Liquid nitrogen is poured by hand into a small can through a thin steel neck of 17.4 mm bore. The neck ends flush with the flat top of a steel lid, which is the datum. A loose stopper must keep moist air and frost out of the neck, let the boiling gas escape, and lift off with a gloved hand. Two clips hold the lid and reach inward to 44 mm from the neck's axis. Heat leaking in is at least 1.3 W, which boils off about 5.6 cm³ of gas a second. The stopper must never jam when cold. Sixty are needed a year.

The stopper is turned from acetal bar, which conducts little heat and stays comfortable to hold. Acetal also shrinks more than steel when cold, so the plug loosens in the neck and cannot seize.

The plug is 16.8 mm across and reaches 15 mm down, 0.3 mm clear all round. A body 52 mm across and 37 mm high rests on the lid by its own weight, well inside the clips. Above it stands a 12 mm knob, 18 mm high, for the fingers.

A 3 mm vent runs through the full 70 mm. At 5.6 cm³/s the gas leaves at 5600/7.07 = 0.8 m/s, so no pressure builds up. The hole is over twenty diameters long, so it is drilled from both ends.

CAD program (CadQuery, mm):

```python
"""Trap cap."""

import cadquery as cq

CAN_NECK = (18, 17.4)

# A profile (radius, height), revolved about z.
result = (
    cq.Workplane("XZ")
    .moveTo(1.5, -15)
    .lineTo(CAN_NECK[1] / 2 - 0.3, -15)
    .lineTo(CAN_NECK[1] / 2 - 0.3, 0)
    .lineTo(26, 0)
    .lineTo(26, 37 - 2)
    .tangentArcPoint((26 - 2, 37), relative=False)
    .lineTo(6, 37)
    .lineTo(6, 55 - 1)
    .tangentArcPoint((6 - 1, 55), relative=False)
    .lineTo(1.5, 55)
    .close()
    .revolve(360, (0, 0, 0), (0, 1, 0))
)
```
